This part holds a 6208 bearing in the front flange of a servo motor. Take the hub's rear face as datum. The bearing's outer ring, 80 mm across, stands 0.2 mm proud of it. Inside about 70 mm are the seal and the inner ring, which must stay free.

The hub is 108 mm across and has four M5 threads on a 97 mm circle, 11 mm deep. A spinning plate 84 mm across starts 4.6 mm behind the datum, and the rotor, 115.5 mm across, at 7.7 mm. Fixed winding parts begin at 118 mm diameter. In use the shaft pulls the bearing against your part with 300 N. It is dry inside, at about 90 °C. We build 2,000 motors a year, with one in each.

The job is to press on a narrow ring and stay thin, so a flat plate does it. I laser cut it from 3.04 mm S235 sheet, tumble it to take off the burr and zinc plate it. At 2,000 a year it needs no die.

The 70 mm bore leaves the seal free and covers nearly 5 mm of the outer ring all round. As the bearing stands proud, the plate touches it before the hub, and the screws clamp the ring. The 300 N adds only 75 N to each screw.

The outside is 112 mm. That leaves 4.75 mm of metal beyond the 5.5 mm holes and 3 mm to the winding. The plate's back lies 3.24 mm behind the datum, 1.4 mm short of the spinning plate. A low button head of 2.75 mm ends at 6 mm, so the rotor clears it too.

The model, in build123d:

```python
"""Bearing retainer. Its z = 0 is the face that presses on the bearing, 0.2 mm behind the datum, and z runs back towards the rotor."""

from build123d import *

CLEAR = {2.5: 2.7, 3: 3.4, 4: 4.5, 5: 5.5, 8: 9}
FRONT_HUB_D = 108
RETAINER_CIRCLE = 97
RETAINER_BORE = 70
RETAINER_THREAD = 5
PLATE_T = 3.04  # stock sheet
RETAINER_D = FRONT_HUB_D + 4

with BuildPart() as part:
    with BuildSketch():
        Circle(RETAINER_D / 2)
        Circle(RETAINER_BORE / 2, mode=Mode.SUBTRACT)
        with PolarLocations(RETAINER_CIRCLE / 2, 4, 45):
            Circle(CLEAR[RETAINER_THREAD] / 2, mode=Mode.SUBTRACT)
    extrude(amount=PLATE_T)

result = part.part
```
